A gripper's adapter stays bolted to the robot. This disc is its middle layer and carries the front disc. Datum: its rear face.

Requirements:
- Behind it lies a 5 mm plate, 80 mm across, with a 23.96 mm pilot 2.5 mm high. Two M3 screws come through it on a 70 mm circle at 7.5 and 187.5 degrees.
- Four M6 × 16 cap screws on a 40 mm circle, every 90 degrees from 45, must reach 8 mm into the arm; their heads are 6 mm high. A 6 mm pin stands on that circle at 0 degrees.
- The front disc centres on a 53.96 mm ring, 1.5 mm high, and leaves 1 mm for the heads.
- It is held by twelve M4 screws on a 70 mm circle, evenly from -7.5 degrees, and must fit one way only.
- It must let no wash water past its faces.
- Knocks: 21 N m. Yearly need: 300.

The screw length fixes the floor: 16 mm less 8 in the arm and 5 in the rear plate leaves 3 mm. I turn a 54 mm recess down to that floor, in the same chucking as the 24 mm bore, so the two pilots share one axis. The disc is 8.5 mm thick. The M6 heads then stand 0.5 mm past the front, inside the 1 mm that the next disc leaves.

Each face has a groove 1.1 mm deep for a 58 × 1.5 mm O-ring. The ring is squeezed by 0.4 mm and lies between the arm's screws and the rim holes, so water that creeps in along the rim threads stops there.

The rim takes twelve M4 threads and four press holes for 5 mm pegs, midway between threads. One peg is out of step, so the front disc fits in one position only. The arm's pin has a 6.1 mm slip hole, because the rear plate already locates it. The material is 6061-T6, anodised.

The model, in build123d:

```python
"""Robot disc. The arm's half of the adapter, sealed on both faces."""

import math
from build123d import *

LEAD_IN, BREAK = 0.5, 0.3  # chamfers: of pilots, bores and rims; of small holes and thin lands
CLEAR = {3: 3.4, 4: 4.5, 5: 5.5, 6: 6.6}  # ISO 273 medium clearance holes
DRILL_POINT = math.tan(math.radians(20))  # a 140 degree drill's cone, as a share of its radius
PIN_SLIP = 0.1  # a dowel's hole in the piece that comes off
PIN_PRESS = 0.03  # its hole in aluminium is cut by an undersize dowel reamer
CORD, GROOVE_W, GROOVE_DEPTH = 1.5, 2, 1.1  # every O-ring and its groove
ADAPTER_D = 80
DISC_T = 8.5
WRIST_PCD = 40
WRIST_PIN_D = 6
DISC_BORE = 24
DISC_RECESS_D, DISC_FLOOR = 54, 3  # room for the wrist screws' heads
ADAPTER_SEAL = 58  # one in each face of the robot disc
RIM_PCD = 70
RIM_SCREWS = 12
RIM_START = -7.5
PEG_D = 5


def circle_points(pcd, count, start):
    angles = [math.radians(start + 360 * k / count) for k in range(count)]
    return [(pcd / 2 * math.cos(a), pcd / 2 * math.sin(a)) for a in angles]


WRIST_HOLES = circle_points(WRIST_PCD, 4, 45)
WRIST_PIN = (WRIST_PCD / 2, 0)
RIM_HOLES = circle_points(RIM_PCD, RIM_SCREWS, RIM_START)
RIM_GAPS = circle_points(RIM_PCD, RIM_SCREWS, RIM_START + 180 / RIM_SCREWS)
PEG_HOLES = [RIM_GAPS[k] for k in (2, 4, 7, 10)]  # one is out of step, so that the tool disc goes on one way only
KEEPER_HOLES = RIM_GAPS[::6]  # two screws keep the wrist plate on the robot disc
DISC_SECTION = [
    (DISC_BORE / 2, 0, LEAD_IN), (ADAPTER_D / 2, 0, LEAD_IN), (ADAPTER_D / 2, DISC_T, LEAD_IN),
    (DISC_RECESS_D / 2, DISC_T, LEAD_IN), (DISC_RECESS_D / 2, DISC_FLOOR, 0), (DISC_BORE / 2, DISC_FLOOR, LEAD_IN)]


def front(z):
    """A face at height z that looks toward the fingertips."""
    return Plane.XY.offset(z)


def chamfered(section):
    """The corner points of a half section, with its chamfers cut."""
    points = []
    for k, (r, z, size) in enumerate(section):
        here = Vector(r, z)
        ways = [(Vector(*section[(k + step) % len(section)][:2]) - here).normalized() for step in (-1, 1)]
        points += [here + way * size for way in ways] if size else [here]
    return [(p.X, p.Y) for p in points]


def turned(section):
    """A half section, revolved about Z."""
    with BuildPart() as body:
        with BuildSketch(Plane.XZ):
            Polygon(*chamfered(section), align=None)
        revolve(axis=Axis.Z)
    return body.part


def holes(face, points, d, depth, lead_in=0.0, drill_point=False):
    """What the tool takes out at each point of a face: a hole, its chamfer and the drill's cone."""
    cone = d / 2 * DRILL_POINT if drill_point else 0
    mouth = [(d / 2 + lead_in, 0, 0)] if lead_in else []
    one = turned([(0, 0, 0), (0, -depth - cone, 0), (d / 2, -depth, 0), (d / 2, -lead_in, 0), *mouth])
    return [face.shift_origin(face.origin + Vector(*point)).location * one for point in points]


def seal_groove(z, way, ring):
    """The groove for an O-ring of that bore, in the face at z; way is the side on which the piece lies."""
    inner, outer = (ring + CORD - GROOVE_W) / 2, (ring + CORD + GROOVE_W) / 2
    low, high = sorted((z, z + way * GROOVE_DEPTH))
    return turned([(inner, low, 0), (outer, low, 0), (outer, high, 0), (inner, high, 0)])


with BuildPart() as disc:
    add(turned(DISC_SECTION))
    add([seal_groove(0, 1, ADAPTER_SEAL), seal_groove(DISC_T, -1, ADAPTER_SEAL)], mode=Mode.SUBTRACT)
    add(holes(front(DISC_FLOOR), WRIST_HOLES, CLEAR[6], DISC_FLOOR), mode=Mode.SUBTRACT)
    add(holes(front(DISC_FLOOR), [WRIST_PIN], WRIST_PIN_D + PIN_SLIP, DISC_FLOOR), mode=Mode.SUBTRACT)
    add(holes(front(DISC_T), RIM_HOLES, 4, DISC_T, BREAK), mode=Mode.SUBTRACT)
    add(holes(front(DISC_T), KEEPER_HOLES, 3, DISC_T, BREAK), mode=Mode.SUBTRACT)
    add(holes(front(DISC_T), PEG_HOLES, PEG_D - PIN_PRESS, DISC_T, BREAK), mode=Mode.SUBTRACT)

result = disc.part
```
